On the outside of a busway elbow's turn, a side wall has to press flat against a pack of film-wrapped conductors, draw off their heat and hold them in a fault. Take the crossing of the legs' centre lines as datum: the pack's face is 12 mm off this leg's centre line and 51 mm high, and the leg ends at 225 mm. The other leg's wall, 4 mm thick, stands 12 to 16 mm behind the datum and butts against this one, which must close the corner. Covers lie above and below on planes 55 mm apart, and hanger rods need the space beyond 43 mm off centre. A short circuit pushes the wall outward with 3.8 kN, spread along the leg. We need 2,000 a year.

A channel does all of this: a web against the pack and two flanges under the covers. I extrude it in 6063-T6, with the back left smooth for the film.

Over 241 mm the thrust is about 16 N per mm of length. On a 4 mm web held at its flanges, 50 mm apart, that gives 6 x (16 x 50 / 8) / 16 = 38 MPa. This load passes into the flanges at the two inside corners of the channel. If they were sharp, a crack could start there, and the die would wear, so both have a radius of 2 mm; the ribs stay 3 mm clear of it. Eighteen half-round ribs of 0.7 mm radius on the channel side add about 30 % to that face's cooling area.

The 3 mm flanges reach 42 mm off centre, which leaves a riveter's die room behind them. Two self-piercing rivets per flange, at 5 and 172 mm, carry 950 N each on average and end in a button of the flange's own metal, without breaking through.

The rail is sawn square and starts 16 mm behind the datum, so its web covers the end of the other leg's. At the mouth the back edge is rounded to 1.5 mm to spare the film.

The model, in CadQuery:

```python
"""Outer rail long. Its web runs past the short leg's web and closes the corner."""

import math

import cadquery as cq

LEG = 225  # from the datum to the leg's end
WALL = 3  # cover web and rail flanges
EDGE_R = 0.5  # corners of the extrusions
POLES = ["L1", "L2", "L3", "N"]  # from the outside of the turn inward
BAR_W = 50
BAR_T = 5
SLEEVE_T = 0.5  # four layers of film
PACK_PITCH = BAR_T + 2 * SLEEVE_T
PACK_T, PACK_H = len(POLES) * PACK_PITCH, BAR_W + 2 * SLEEVE_T
EDGE_GAP = 2
RAIL_H = PACK_H + 2 * EDGE_GAP
RAIL_WEB = 4  # takes the bars' thrust in a fault
RAIL_BACK, RAIL_FACE, RAIL_EDGE = PACK_T / 2, PACK_T / 2 + RAIL_WEB, 42  # from the centre line
RAIL_ROOT_R = 2  # between web and flanges, where the thrust passes
RIBS, RIB_PITCH, RIB_R = 18, 2.2, 0.7
MOUTH_R = 1.5  # the rails' ends are rounded where the sleeves leave them
SLOT_X = 172
RIVET_D = 5.3
RIVET_Y = 27.5
RIVET_FLARE, RIVET_DEPTH = 6.5, 7  # as set
DRAG_D, DRAG_END_D, DRAG_H = 10, 6, 2  # the cover's metal, which the rivet drags into the flange
BUTTON_D, BUTTON_H = 9.5, 2  # the flange's own metal, pressed into the riveter's die
OUTER_RIVETS = (5, SLOT_X)


def rail_blank(start):
    """As it is before riveting."""
    # A channel with a smooth back for the pack and cooling ribs between its flanges
    inside = RAIL_H / 2 - WALL
    channel = (
        cq.Workplane("YZ", origin=(start, 0, 0))
        .polyline([
            (RAIL_BACK, -RAIL_H / 2),
            (RAIL_EDGE, -RAIL_H / 2),
            (RAIL_EDGE, -inside),
            (RAIL_FACE, -inside),
            (RAIL_FACE, inside),
            (RAIL_EDGE, inside),
            (RAIL_EDGE, RAIL_H / 2),
            (RAIL_BACK, RAIL_H / 2),
        ])
        .close()
        .extrude(LEG - start)
        .edges("|X exc (<Y or >Y)")
        .fillet(RAIL_ROOT_R)
        .edges("|X and (<Y or >Y)")
        .fillet(EDGE_R)
    )
    ribs = (
        cq.Workplane("YZ", origin=(start, RAIL_FACE, 0))
        .rarray(1, RIB_PITCH, 1, RIBS)
        .circle(RIB_R)
        .extrude(LEG - start)
    )
    # What rounding takes off the rail's back at its end
    bend = MOUTH_R * math.sqrt(0.5)
    corner = (
        cq.Workplane("XY")
        .moveTo(LEG - MOUTH_R, RAIL_BACK)
        .threePointArc(
            (LEG - MOUTH_R + bend, RAIL_BACK + MOUTH_R - bend),
            (LEG, RAIL_BACK + MOUTH_R),
        )
        .lineTo(LEG, RAIL_BACK)
        .close()
        .extrude(RAIL_H, both=True)
    )
    return channel.union(ribs).cut(corner)


button = (
    cq.Workplane("XY", origin=(0, 0, RAIL_H / 2 - WALL))
    .circle(BUTTON_D / 2)
    .extrude(-BUTTON_H)
    .faces("<Z")
    .edges()
    .fillet(BUTTON_H / 2)
)

# The dragged metal's cone, then the rivet's flare below it
seat = (
    cq.Workplane("XZ", origin=(0, 0, RAIL_H / 2))
    .polyline([
        (0, 0),
        (DRAG_D / 2, 0),
        (DRAG_END_D / 2, -DRAG_H),
        (RIVET_D / 2, -DRAG_H),
        (RIVET_FLARE / 2, WALL - RIVET_DEPTH),
        (0, WALL - RIVET_DEPTH),
    ])
    .close()
    .revolve(360, (0, 0, 0), (0, 1, 0))
)

leg = rail_blank(-RAIL_FACE)
for x in OUTER_RIVETS:
    for turn in (0, 180):
        leg = leg.union(button.rotate((0, 0, 0), (1, 0, 0), turn).translate((x, RIVET_Y, 0)))
        leg = leg.cut(seat.rotate((0, 0, 0), (1, 0, 0), turn).translate((x, RIVET_Y, 0)))

result = leg
```
